- Fixed lower jaw of a toy dinosaur that breathes mist. It shows teeth along both sides.
- Datum: the chin's middle. x runs back to the root, z the way the teeth point, y sideways. In the toy, x climbs backward at 54° to the floor.
- The head's two halves close on it from the sides. Each has a pocket 4.75 mm along x and 6.35 mm along z, centred at x 24.45, z −4.55. It is open toward the middle at y 17.2 and ends at a wall at y 19.9.
- Mist leaves an 11 mm nozzle at x 33.6, z 6.5, heading for the chin and rising 29° from the x axis. Leave its way free.
- Load: 20 N straight down at the chin, 18 mm horizontally ahead of the pockets' centre.
- Indoor use, wetted by droplets; 200,000 a year.

The pockets hold the jaw without screws, so I give it a square-cornered lug on each side, 4.5 × 6.1 mm, with 0.125 mm of play all round. The lugs reach y 19.7, so 2.5 mm of each sits in its pocket. A round lug would let the jaw turn.

The load gives 20 N × 18 mm = 0.36 N m, half on each lug. In torsion that is 180 / (0.22 × 6.1 × 4.5²), or about 7 MPa, which ABS carries easily.

The jaw is an injection-moulded tray, 5 mm deep, with a trough that leaves a 1.6 mm floor and keeps the middle open for the mist. Its 2.8 mm rim carries three teeth a side, 8, 8 and 5 mm high. They taper toward their tips and point along the mould's opening, so they need no slide.

The part in CadQuery (millimetres):

```python
"""Jaw."""

import cadquery as cq

WALL = 1.6
DRAFT = 1
BOSS_DRAFT = 0.6
JAW_PLATE = (0, -21.5, 0), (1, -21.5, 0), (0, -21.5, 1)
JAW = [(-2, 0), (0, -16), (27, -17)]
JAW_DEPTH, JAW_RIM = 5, 2.8
JAW_TEETH = [(3.5, 8), (15, 8), (23.5, 5)]  # place and height
JAW_RAIL = [(3, 5.2), (20.5, 7.3)]  # along each lower edge: place and depth
JAW_LUG = (22.2, 26.7, -7.6, -1.5)  # x and z


def oblong(x0, x1, y0, y1):
    return [(x0, y0), (x1, y0), (x1, y1), (x0, y1)]


def both_sides(half):
    """A whole outline from its half on one side of y = 0."""
    return [*half, *((x, -y) for x, y in reversed(half) if y)]


def ring(outline, height):
    return [(x, y, height) for x, y in outline]


def skinned(*rings):
    """A flat-faced solid through rings of corners."""
    faces = [rings[0], rings[-1]]
    for low, high in zip(rings, rings[1:]):
        faces += [(low[k - 1], low[k], high[k], high[k - 1]) for k in range(len(low))]
    shell = cq.Shell.makeShell([cq.Face.makeFromWires(cq.Wire.makePolygon(corners, close=True)) for corners in faces])
    return cq.Solid.makeSolid(shell)


def prism(outline, start, end, draft=DRAFT):
    """The outline extruded from one height to another, narrowing by the draft."""
    return cq.Workplane("XY", origin=(0, 0, start)).polyline(outline).close().extrude(end - start, taper=draft)


def slab(outline, start, end, bevel):
    """A drafted plate with a bevel round its underside."""
    return prism(outline, start, end).faces("<Z").edges().chamfer(bevel)


def rim_y(x):
    return JAW[1][1] + (JAW[2][1] - JAW[1][1]) * x / JAW[2][0] + JAW_RIM / 2 + 0.1


outline = both_sides(JAW)
jaw = prism(outline, JAW_LUG[3], 0, draft=2).union(slab(outline, JAW_LUG[3], -JAW_DEPTH, 1.5))

chin = both_sides([(JAW[0][0] - 1, 0), (-1, JAW[1][1] - 0.8), (4, JAW[1][1] - 1)])
jaw = jaw.union(slab(chin, -0.6, -JAW_DEPTH - 0.8, 1.5))

rail = skinned(
    *(
        [
            (x, rim_y(x) + side * (1.1 + z / 30) - 0.4, z)
            for side, z in ((-1, JAW_LUG[3]), (-1, -depth), (1, -depth), (1, JAW_LUG[3]))
        ]
        for x, depth in JAW_RAIL
    )
)
jaw = jaw.union(rail).union(rail.mirror("XZ"))

trough = both_sides([(JAW[0][0] + WALL, 0), (WALL, JAW[1][1] + JAW_RIM), (JAW[2][0] - WALL, JAW[2][1] + JAW_RIM)])
jaw = jaw.cut(prism(trough, 0.1, WALL - JAW_DEPTH, draft=12))

for x, height in JAW_TEETH:
    y = rim_y(x)
    tooth = skinned(
        ring(oblong(x - 3.3, x + 3.3, y - 1.2, y + 1.2), -0.1),
        ring(oblong(x - 1.6, x + 1.2, y - 0.9, y + 0.9), height - 1),
        ring(oblong(x - 0.9, x + 0.4, y - 0.5, y + 0.5), height),
    )
    jaw = jaw.union(tooth).union(tooth.mirror("XZ"))

lug = prism(
    oblong(*JAW_LUG[:2], JAW_PLATE[0][1] + WALL + 0.2, JAW[2][1] + 2.4),
    JAW_LUG[3],
    JAW_LUG[2],
    draft=BOSS_DRAFT,
)
jaw = jaw.union(lug).union(lug.mirror("XZ"))

result = jaw
```
